Design the shell round the brake and encoder of a servo motor. It also spaces the drive electronics from the motor, 42.5 mm face to face.

Both neighbours share one outline: 86 mm square with a channel at each corner, channel walls 29 mm from the axis, outer corners rounded 4.5 mm and inner ones 6 mm. Above that outline the rear one carries the electronics' box, which reaches forward over the whole length of this part, 0.9 mm above its top flat at the closest. Each has a round pilot 2 mm high that should centre in this part, 81.9 mm across at the front and 81.7 mm at the rear. Four M4 screws run the whole length at (24, 38), (-38, 24), (-24, -38) and (38, -24) from the axis and clamp all three together. Brake, hood and leads fill a radius of 39 mm inside.

The outside is in plain view, indoors, except for the top under the box. It carries only the clamping force and the weight of the electronics. 3000 pieces a year.

The section is the same from end to end, so I extrude it in 6063 and saw it to length. A casting would need draft, which would show as a step against the neighbours. Black anodising finishes the visible outside.

The wall is 2.2 mm, which puts the flats' inner faces 40.8 mm from the axis, clear of the contents. The long screws run in ports of 8.2 mm outside and 4.5 mm bore, joined to the wall. Each port is open to the inside by a 2.4 mm slit, so the profile has one hollow and not five, and the die stays simple.

Both ends are faced, and an 82 mm seat is milled into each, 2.4 mm deep. The pilots are 2 mm high, so the faces meet first. The seats take just 0.2 mm off the flats and leave 2 mm. A 0.4 mm chamfer breaks the outer edges.

The model, in CadQuery:

```python
"""Brake housing."""

import math
import cadquery as cq

FRAME = 86  # NEMA 34
LOBE = 29  # from the axis to the walls of the corner channels
LOBE_R, CHANNEL_R = 4.5, 6
SCREW_ALONG, SCREW_OUT = 24, 38  # a long screw in its lobe
BRAKE_HOUSING_L = 42.5
CLEAR_M4 = 4.5
HOUSING_WALL = 2.2
EDGE_BREAK = 0.4
HOUSING_SEAT_D, HOUSING_SEAT_L = 82, 2.4
PORT_D, PORT_SLIT = 8.2, 2.4
TIE_SCREWS = [(-SCREW_ALONG, SCREW_OUT), (SCREW_OUT, SCREW_ALONG), (SCREW_ALONG, -SCREW_OUT), (-SCREW_OUT, -SCREW_ALONG)]
COVER_SCREWS = [(-x, y) for x, y in TIE_SCREWS]


def off_diagonal(edge):
    center = edge.Center()
    return abs(abs(center.x) - abs(center.y))


def frame_body(inset=0.0):
    """The square section with a channel at each corner, for the mounting bolts' key."""
    across, lobe = FRAME - 2 * inset, 2 * (LOBE - inset)
    return (
        cq.Workplane("XY")
        .rect(across, lobe)
        .extrude(-BRAKE_HOUSING_L)
        .union(cq.Workplane("XY").rect(lobe, across).extrude(-BRAKE_HOUSING_L))
        .edges("|Z")
        .filter(lambda e: off_diagonal(e) > 1)
        .fillet(LOBE_R - inset)
        .edges("|Z")
        .filter(lambda e: off_diagonal(e) < 1)
        .fillet(CHANNEL_R + inset)
    )


def screw_cylinders(diameter):
    return cq.Workplane("XY").pushPoints(COVER_SCREWS).circle(diameter / 2).extrude(-BRAKE_HOUSING_L)


bore = frame_body(HOUSING_WALL).cut(screw_cylinders(PORT_D))

housing = (
    frame_body()
    .faces("|Z")
    .edges()
    .chamfer(EDGE_BREAK)
    .cut(bore)
    .cut(screw_cylinders(CLEAR_M4))
)

# open screw ports
slit = cq.Workplane("XY").box(PORT_D / 2 + 1, PORT_SLIT, BRAKE_HOUSING_L, centered=(False, True, False))
for x, y in COVER_SCREWS:
    angle = math.degrees(math.atan2(-y, -x))
    housing = housing.cut(slit.rotate((0, 0, 0), (0, 0, 1), angle).translate((x, y, -BRAKE_HOUSING_L)))

# seats of the pilots
seat = cq.Workplane("XY").circle(HOUSING_SEAT_D / 2).extrude(HOUSING_SEAT_L, both=True)
housing = housing.cut(seat).cut(seat.translate((0, 0, -BRAKE_HOUSING_L)))

result = housing
```
